When a pool robot runs along a wall, four free rollers at its corners keep its steel off the tiles. Design the roller.

- It turns on a fixed upright stainless post, 8 mm across. Zero is the underside of the bracket that carries the post; distances run down from there.
- The post's head is 12 mm across and lies between 31 and 33.5 mm.
- The bracket's rounded tip reaches 11 mm from the post's axis, and the roller must touch the wall first.
- On the robot's side, a screw head stands 14.7 mm from the axis.
- Side load up to 100 N, the most that the robot can push before its wheels slip.
- No lubrication but pool water, and no marks on tiles.
- The post's head must not catch on the wall or on hair.
- 2,000 a year.

The bracket and the screw head leave a radius between 11 and 14.7 mm. I take 13 mm: the roller stands 2 mm proud of the bracket and clears the screw by 1.7 mm.

Acetal runs on wet stainless without grease and is softer than tile. At 100 N the bore sees 100 / (8 x 30) = 0.4 MPa, so no separate bearing is needed. The bore is 8.2 mm.

The hub is 30 mm long, which leaves 1 mm of end play between bracket and head. The body runs on to 33 mm round a 13 mm recess, so that the head lies inside the roller when this rests on it. The ends are rounded, R3 at the bracket and R5 at the free end.

It is turned from bar, and a second set-up rounds the other end.

CAD program (CadQuery, mm):

```python
"""Guide roller. z = 0 is its end at the bracket, 0 to 1 mm below the bracket's underside; z runs down."""

import cadquery as cq

GUIDE_D, GUIDE_L = 26, 33
POST_L = 31
POST_BORE, POST_RECESS = 8.2, 13
POST_PLAY = 0.5
POST_SEAT = POST_L - 2 * POST_PLAY                      # length of a roller's hub


roller = (
    cq.Workplane("XY")
    .circle(GUIDE_D / 2)
    .extrude(GUIDE_L)
    .faces("<Z").edges().fillet(3)
    .faces(">Z").edges().fillet(5)
    .faces(">Z").workplane()
    .cboreHole(POST_BORE, POST_RECESS, GUIDE_L - POST_SEAT)
)

result = roller
```
